A toy drone's 29 g battery pack hangs under its deck and slides in from behind. This lid closes the ABS case and carries the pack.
- Datum: floor, at the middle of the pack's front face; y runs rearward, mm.
- Case rim: z 12.3, wall 0.95, half width 14.3 in front and 14.0 at y 70, rear corners R7.
- Craft: deck at z 13.5; guides at x ±15.75; hooks reach in to x ±14.55, tops at z 12.1, between y 15.5 and 35.
- Plug: 8 wide, z 6.8 to 10.6, in a case slot at the front that is 11.0 wide at z 6.8 and 11.7 at the rim; it must be centred.
- Charging opening: left side, y 8.2, 9.2 wide at its foot, z 6.7 to 10.1; the case is open above it, 9.6 wide there and 9.9 at the rim.
- Circuit board: top z 6.8, y 1.9 to 14.5; hold it down.
- Case bulkhead: y 14.6 to 15.5, top z 6.8; cell tabs cross it and need 1.3.
- The joint is permanent.
- 200,000 a year.

Since the joint is permanent and the case is ABS, the lid is moulded in ABS too and welded on ultrasonically.

The plate is 1 mm thick and lies between hooks and deck. Over its first 36 mm it is 31 mm wide, so its edges overhang the case and serve as rails. They rest 0.95 mm deep on the hooks and have 0.25 mm of play a side. Behind that the lid shrinks to the case's outline. The rails' front ends are bevelled underneath to find the hooks.

Everything else hangs from the underside and leaves the mould in one direction. A fork fills the front slot and centres the plug with 0.08 mm a side. A tab closes the case above the charging opening. Two posts stop 0.1 mm above the board. A rib continues the bulkhead down to z 8.1, which leaves 1.3 mm for the tabs. Four short ribs locate the lid in the case for welding.

A flat lid on the case's flat rim would spread the vibration over the whole joint, and melt late and unevenly. So a ridge on the underside, 0.3 mm high and 0.6 mm wide at its foot, meets the rim first and melts into the weld. It runs along the middle of the case's 0.95 mm wall and is broken at the two slots, where fork and tab hang.

The model, in CadQuery:

```python
"""Battery lid. Its edges are the rails on which the pack slides. A ridge underneath melts in the ultrasonic weld"""

import math
import cadquery as cq

WALL = 1.0
DRAFT, RIB_DRAFT, SHUT_OFF = 1.0, 0.6, 3.5  # degrees: on walls, on ribs and bosses, on windows where steel shuts on steel
SEAT_PLAY = 0.08
PACK_L = 70
PACK_TOP = 12.3
PACK_END_R = 7
PACK_WALL = 0.95
PACK_X = (14.3, 14.0)
LID_X = 15.5
RAIL_L = 36
RAIL_NOSE = (0.9, 0.5)
LATCH_W = 9
LATCH_SLIT = 0.8
PACK_BOARD, PACK_BOARD_Y, PACK_BOARD_Z, PACK_POST_Y = (26, 12.6, 0.8), 8.2, 6, 5.5
BULKHEAD_Y, BULKHEAD_T, TAB_GAP = PACK_BOARD_Y + PACK_BOARD[1] / 2 + 0.1, 0.9, 1.3  # ribs of case and lid wall the cell off, but for its tabs
PLUG = (8, 7, 3.8)
PLUG_Z = PACK_BOARD_Z + PACK_BOARD[2]
USB_W = 9.2
USB_H = 3.4
RIDGE_H, RIDGE_W, RIDGE_TIP = 0.3, 0.6, 0.05  # the weld's ridge: height, width at its foot and at its tip


def block(xs, ys, tip, root, draft=0.0):
    """A rib, pad or pocket along z that has these sizes at its tip and widens by draft toward its root."""
    (x0, x1), (y0, y1) = xs, ys
    foot = cq.Workplane("XY", origin=((x0 + x1) / 2, (y0 + y1) / 2, tip)).rect(x1 - x0, y1 - y0)
    if not draft:
        return foot.extrude(root - tip)
    g = abs(root - tip) * math.tan(math.radians(draft))
    return foot.workplane(offset=root - tip).rect(x1 - x0 + 2 * g, y1 - y0 + 2 * g).loft(ruled=True)


def across(width, middle=0):
    return middle - width / 2, middle + width / 2


def rail_noses():
    """What is bevelled off under the front ends of the lid's rails."""
    length, rise = RAIL_NOSE
    return (
        cq.Workplane("YZ", origin=(PACK_X[0], 0, 0))
        .polyline([(length, PACK_TOP), (0, PACK_TOP + rise), (-0.3, PACK_TOP + rise), (-0.4, PACK_TOP)])
        .close()
        .extrude(LID_X + 0.3 - PACK_X[0])
        .mirror("YZ", union=True)
    )


def within_case(tip, foot):
    """What lies within the case's outline, drawn in by these at the tip and the foot of the weld's ridge."""
    sections = []
    for less in (tip, foot):
        (front, back), end = (x - less for x in PACK_X), PACK_L - less
        corners = [(-front, less), (front, less), (back, end), (-back, end), (-front, less)]
        sections.append(cq.Sketch().polygon(corners).vertices(">Y").fillet(PACK_END_R - less).reset())
    return (
        cq.Workplane("XY", origin=(0, 0, PACK_TOP - RIDGE_H))
        .placeSketch(sections[0], sections[1].moved(cq.Location(cq.Vector(0, 0, RIDGE_H))))
        .loft(ruled=True)
    )


rear = PACK_X[1]

# It runs along the middle of the case's wall, and is broken at the two slots
ridge = (
    within_case((PACK_WALL - RIDGE_TIP) / 2, (PACK_WALL - RIDGE_W) / 2)
    .cut(within_case((PACK_WALL + RIDGE_TIP) / 2, (PACK_WALL + RIDGE_W) / 2))
    .cut(block(across(LATCH_W + 2 * LATCH_SLIT + 1.4), (-1, 3), PACK_TOP - 1, PACK_TOP + 1))
    .cut(block((PACK_X[0] - 2, PACK_X[0] + 1), across(USB_W + 1, PACK_BOARD_Y), PACK_TOP - 1, PACK_TOP + 1))
)

# It fills the case's front slot and centres the plug
fork = (
    block(across(LATCH_W + 2 * LATCH_SLIT + 0.3), (-1, 3), PLUG_Z, PACK_TOP, SHUT_OFF)
    .intersect(block(across(2 * rear), (0.2, 0.2 + PACK_WALL), PLUG_Z, PACK_TOP, DRAFT))
    .cut(block(across(PLUG[0] + 2 * SEAT_PLAY), (-1, 3), PLUG_Z + PLUG[2] + 0.1, PLUG_Z - 1, DRAFT))
)

post_l = PACK_TOP - PLUG_Z - 0.1
post = cq.Solid.makeCone(1.5 / 2, 1.5 / 2 + post_l * math.tan(math.radians(RIB_DRAFT)), post_l)
posts = (
    cq.Workplane("XY", origin=(0, 0, PLUG_Z + 0.1))
    .pushPoints([(-11.6, PACK_BOARD_Y + y) for y in (-PACK_POST_Y, PACK_POST_Y - 1)])
    .eachpoint(lambda loc: post.moved(loc))
)

lid = (
    cq.Workplane("XY", origin=(0, 0, PACK_TOP))
    .polyline([(-LID_X, 0), (LID_X, 0), (LID_X, RAIL_L), (rear, PACK_L), (-rear, PACK_L), (-LID_X, RAIL_L)])
    .close()
    .extrude(WALL)
    .edges("|Z and <Y")
    .fillet(1)
    .edges("|Z and >Y")
    .fillet(PACK_END_R)
    .cut(rail_noses())
    .union(fork)
    .union(ridge)
    .union(block((PACK_X[0] - 1.15, PACK_X[0] - 0.2), across(USB_W + 0.3, PACK_BOARD_Y), PLUG_Z - 0.1 + USB_H, PACK_TOP, SHUT_OFF))
    .union(block(across(PACK_BOARD[0]), (BULKHEAD_Y, BULKHEAD_Y + BULKHEAD_T), PLUG_Z + TAB_GAP, PACK_TOP, RIB_DRAFT))
)
for y in (22, 56):
    pad = block((rear - 1.9, rear - 1), across(8, y), PACK_TOP - 0.7, PACK_TOP)
    lid = lid.union(pad).union(pad.mirror("YZ"))
lid = lid.union(posts)

result = lid
```
